- A pool-cleaning robot is carried by an arch over its turret. This part is the arch's back; a separate liner makes the gripped underside.
- Datum: middle of the turret; z = 0 at the seats in the turret. Sizes in mm.
- Seats: round sockets 7.2 across at y = ±51, each over a 3 thick floor with a hole for a 3.5 x 13 tapping screw, driven from below.
- Feet: the turret's joint faces rise outward at 21°, and pass z = 4.1 at y = ±52.9. Its outer skin meets them near y = ±61.
- Liner: its gripped face is at z = 26.5 at mid-span.
- Height limit: z = 65.
- Load: 200 N upward, spread over a hand about 80 wide.
- Wet hands, sun, pool chemicals.
- 50,000 a year.

Strength at the feet and a clean top decide this part. It is moulded in ASA, which stands sunlight.

The back is a 2.5 mm shell, hollow so that a thick arch doesn't sink as it cools. Its edge takes the bonded liner, and together they make a closed section with a modulus of roughly 210 mm³. The hand's load gives 100 x 51 - 100 x 20 = 3,100 N mm at mid-span, so about 15 MPa. That relies on a sound bond.

A thin rib runs under the back from foot to foot, clear of the liner. At each foot a 7 mm boss drops into the turret's socket and locates the handle. Its 2.7 mm pilot is 15.5 mm deep; the screw holds in about 7 mm of it. No screw shows from above. A small flat at one foot is where the gate is trimmed.

The model, in CadQuery:

```python
"""Handle. Heights are measured from the pool's floor, so the brief's z = 0, at the seats in the turret, is z = 135 here."""

import math
import cadquery as cq

RIB = 2.0
CORE_DRAFT = 0.6
LEAD_IN = 0.4
PLAY = 0.2
LARGE_PILOT = 2.7
LARGE_BOSS = 7.0
LID_R = 150.0
DECK_Z = 94.5
TURRET_R, TURRET_LEAN = 70.4, 7.4
SHOULDER_Z, SHOULDER_R, CROWN_R = 126.0, 46.0, 86.0
EDGE_BLEND = 2.0
OPENING = [
    [(0, 0, 126), (0, 15, 126), (0, 27, 126.2), (0, 35.5, 127.3), (0, 40.5, 130.3), (0, 41.8, 135), (0, 39, 143), (0, 33, 150.5), (0, 24, 156.5), (0, 12, 160.4), (0, 0, 161.5)],
    [(12, 0, 127.7), (12, 16.5, 127.7), (11.2, 28.5, 127.8), (9.3, 37, 128.5), (7.2, 41.4, 130.9), (5.3, 42.6, 135.3), (4.3, 39.7, 143.4), (3.8, 33.6, 150.9), (3.6, 24.4, 156.9), (3.5, 12.2, 160.8), (3.5, 0, 161.9)],
    [(24, 0, 130.1), (23.5, 18.2, 130.1), (21.5, 31, 130), (17.5, 39.5, 130.2), (13.4, 43.8, 132.1), (9.9, 44.6, 136.1), (8, 41.3, 144.3), (7.2, 35, 151.8), (6.8, 25.4, 158), (6.6, 12.6, 161.9), (6.6, 0, 163)],
    [(36, 0, 130.8), (34.5, 20, 130.8), (30, 33.6, 130.8), (24, 42.4, 131.1), (18.3, 46.7, 132.9), (13.6, 47, 137.1), (11, 43.4, 145.4), (9.9, 36.8, 152.9), (9.4, 26.6, 159.2), (9.1, 13.2, 163.2), (9.1, 0, 164.3)],
    [(48, 0, 130.8), (45, 21.8, 130.8), (38.2, 36.2, 130.9), (30.1, 45.3, 131.5), (22.5, 49.9, 133.7), (16.7, 49.9, 138.2), (13.6, 45.9, 146.7), (12.2, 38.9, 154.2), (11.6, 28.1, 160.6), (11.2, 13.8, 164.7), (11.2, 0, 165.8)],
    [(60.4, 0, 130.8), (55.6, 23.6, 130.8), (46.2, 38.8, 131), (36, 48.2, 132), (26.3, 53.1, 134.5), (19.4, 52.9, 139.3), (15.8, 48.5, 148), (14.1, 41.2, 155.6), (13.4, 29.7, 162.2), (13.1, 14.5, 166.4), (13, 0, 167.5)],
]
CHAMFER_EDGE = [(66.6, 0, 123.4), (61.3, 26, 123.4), (51, 42.7, 124.2), (40, 52.8, 126.3), (28.3, 58.8, 131.3), (19.2, 58.3, 141.3), (15.2, 52.9, 150.5), (13.3, 45.6, 157.5), (12.6, 33, 164.2), (12.3, 16, 169.4), (12.2, 0, 171)]
SEAM_Y, SEAM_Z, SEAM_SLOPE, SEAM_FLAT_Z = 52.9, 139.1, 21.0, 134.5  # the slanted faces on which the handle stands; the joint runs on across its back
HANDLE_WALL, LINER_LAP = 2.5, 0.5  # the liner's joint lies this far up the handle's edge
HOLLOW_PLAN = [(9.0, 0), (9.2, 30), (9.6, 39), (14, 46), (30, 70)]  # a quarter of the handle's hollow, seen from above
HANDLE_SCREWS, HANDLE_SEAT_Z = [(0, -51), (0, 51)], 135.0
GATE_LAND_Y, GATE_LAND_SIZE = 61.1, (4.0, 1.5)  # the gate is trimmed on a small flat at the handle's rear foot


def slope(angle):
    return math.tan(math.radians(angle))


def turned(*points):
    """The solid that a half section of (radius, height) points sweeps about z."""
    return cq.Workplane("XZ").polyline(points).close().revolve(360, (0, 0, 0), (0, 1, 0))


def post(d, root, tip):
    """A drafted round post, d across at its tip."""
    return turned((0, root), (d / 2 + abs(tip - root) * slope(CORE_DRAFT), root), (d / 2, tip), (0, tip))


def bore(d, mouth, floor):
    """A cored hole, d across behind the lead-in at its mouth."""
    neck = mouth + math.copysign(LEAD_IN, floor - mouth)
    return turned((0, mouth), (d / 2 + LEAD_IN, mouth), (d / 2, neck), (d / 2 - abs(floor - neck) * slope(CORE_DRAFT), floor), (0, floor))


def prism(plane, points, half):
    return cq.Workplane(plane).polyline(points).close().extrude(half, both=True)


GATE_LAND_AT = cq.Vector(0, GATE_LAND_Y, SEAM_Z + (GATE_LAND_Y - SEAM_Y) * slope(SEAM_SLOPE))


def loop(quarter, side):
    """A closed curve round the opening, from a quarter of it."""
    half = [cq.Vector(side * p.x, p.y, p.z) for p in quarter]
    points = half + [cq.Vector(p.x, -p.y, p.z) for p in half[-2:0:-1]]
    return cq.Wire.assembleEdges([cq.Edge.makeSpline(points, periodic=True, parameters=list(range(len(points) + 1)))])


def inward(row, k, across):
    """The way into the material at a loop's point k."""
    along = row[k + 1] - row[k - 1] if 0 < k < len(row) - 1 else cq.Vector(0, -1 if k else 1, 0)
    return along.cross(across).normalized()


def opening(wall=0.0):
    """The way through the handle, with the trough and the chamfers; with a wall, that and the shell round it."""
    rows = [[cq.Vector(p) for p in row] for row in OPENING]
    chamfer_ways = [cq.Vector(p) - q for p, q in zip(CHAMFER_EDGE, rows[-1])]
    moved = []
    for i, row in enumerate(rows):
        ways = [b - a if i else cq.Vector(1, 0, 0) for a, b in zip(rows[i - 1], rows[min(i + 1, len(rows) - 1)])]
        normals = [inward(row, k, way) for k, way in enumerate(ways)]
        if row is rows[-1]:
            others = [inward(row, k, way) for k, way in enumerate(chamfer_ways)]
            normals = [(n + m) * (1 / (1 + n.dot(m))) for n, m in zip(normals, others)]
        moved.append([p + n * wall for p, n in zip(row, normals)])
    rim = [p + way * 1.3 for p, way in zip(moved[-1], chamfer_ways)]
    far = [cq.Vector(LID_R, p.y, p.z) for p in rim]
    faces = list(cq.Solid.makeLoft([loop(row, -1) for row in moved[:0:-1]] + [loop(row, 1) for row in moved]).Faces())
    for side in (1, -1):
        faces += cq.Solid.makeLoft([loop(row, side) for row in (moved[-1], rim, far)], True).Faces()
        faces.append(cq.Face.makeFromWires(loop(far, side)))
    return cq.Workplane(obj=cq.Solid.makeSolid(cq.Shell.makeShell(faces)).fix())


def dome(wall=0.0):
    """The turret's cone, its shoulder, and the crown that the handle's back follows."""
    lean = math.radians(TURRET_LEAN)
    radius = lambda z: TURRET_R - wall / math.cos(lean) - (z - DECK_Z) * math.tan(lean)
    foot, top = DECK_Z - wall, SHOULDER_Z - wall * math.sin(lean)
    crown = math.asin((radius(top) - (SHOULDER_R - wall) * math.cos(lean)) / (CROWN_R - SHOULDER_R))
    crown_r = CROWN_R - wall
    centre_z = top - (SHOULDER_R - wall) * math.sin(lean) - (CROWN_R - SHOULDER_R) * math.cos(crown)
    return (
        cq.Workplane("XZ")
        .moveTo(radius(foot), foot)
        .lineTo(radius(top), top)
        .tangentArcPoint((crown_r * math.sin(crown), centre_z + crown_r * math.cos(crown)), relative=False)
        .tangentArcPoint((0, centre_z + crown_r), relative=False)
        .lineTo(0, foot)
        .close()
        .revolve(360, (0, 0, 0), (0, 1, 0))
    )


def skin(wall=0.0):
    """Turret and handle as one body; with a wall, the room in them."""
    body = dome(wall).cut(opening(wall))
    if not wall:
        # the edges where the opening breaks through the dome
        body = body.faces("not %BSPLINE").edges("not (%CIRCLE or %LINE)").fillet(EDGE_BLEND)
    return body


def under_seam():
    """All that lies below the handle's feet."""
    near, far = SEAM_Y - (SEAM_Z - SEAM_FLAT_Z) / slope(SEAM_SLOPE), LID_R
    half = [(near, SEAM_FLAT_Z), (far, SEAM_Z + (far - SEAM_Y) * slope(SEAM_SLOPE)), (far, 0)]
    return prism("YZ", half + [(-y, z) for y, z in half[::-1]], LID_R)


def under_strap():
    """All that lies inside the joint between the handle and its liner."""
    edge = [cq.Vector(p) + (cq.Vector(q) - cq.Vector(p)).normalized() * LINER_LAP for p, q in zip(OPENING[-1], CHAMFER_EDGE)]
    outline = loop([cq.Vector(LID_R, p.y, p.z) for p in edge], -1)
    return cq.Workplane(obj=cq.Solid.extrudeLinear(outline, [], cq.Vector(2 * LID_R, 0, 0)))


def arch():
    """The hollow handle, before it is parted into strap and liner."""
    half = [(x, -y) for x, y in HOLLOW_PLAN[:0:-1]] + HOLLOW_PLAN
    hollow = skin(HANDLE_WALL).intersect(prism("XY", half + [(-x, -y) for x, y in half], 2 * LID_R))
    return skin().cut(hollow).cut(under_seam())


def spine():
    """The rib that runs under the handle's back from boss to boss, clear of the liner."""
    row = [cq.Vector(p) for p in OPENING[0]]
    quarter = [p + inward(row, k, cq.Vector(1, 0, 0)) * (HANDLE_WALL + 2 * PLAY) for k, p in enumerate(row) if p.z > SEAM_Z]
    foot, root = quarter[0].z - 2, CHAMFER_EDGE[-1][2]
    wide = 0.6 + (root - foot) * slope(CORE_DRAFT)
    clearance = (
        cq.Workplane("YZ")
        .spline([(p.y, p.z) for p in quarter] + [(-p.y, p.z) for p in quarter[-2::-1]])
        .lineTo(-quarter[0].y - 1, foot)
        .lineTo(quarter[0].y + 1, foot)
        .close()
        .extrude(RIB, both=True)
    )
    return (
        prism("XZ", [(-0.6, foot), (0.6, foot), (wide, root), (-wide, root)], TURRET_R)
        .cut(clearance)
        .intersect(dome(HANDLE_WALL / 2))
    )


gate_land = (
    cq.Workplane("XY")
    .box(GATE_LAND_SIZE[0], 1.6, GATE_LAND_SIZE[1] + 1, centered=(True, False, False))
    .translate(GATE_LAND_AT + cq.Vector(0, -1.6, -1))
    .cut(under_seam())
)

# A boss under each end reaches down into the turret
boss = (
    post(LARGE_BOSS, HANDLE_SEAT_Z + 25, HANDLE_SEAT_Z)
    .rotate((0, 0, 0), (0, 0, 1), 90)
    .translate((*HANDLE_SCREWS[0], 0))
    .intersect(dome(HANDLE_WALL / 2))
)

part = (
    arch()
    .cut(under_strap())
    .union(spine())
    .union(gate_land)
    .union(boss)
    .union(boss.rotate((0, 0, 0), (0, 0, 1), 180))
)
for x, y in HANDLE_SCREWS:
    part = part.cut(bore(LARGE_PILOT, HANDLE_SEAT_Z, HANDLE_SEAT_Z + 15.5).translate((x, y, 0)))

result = part
```
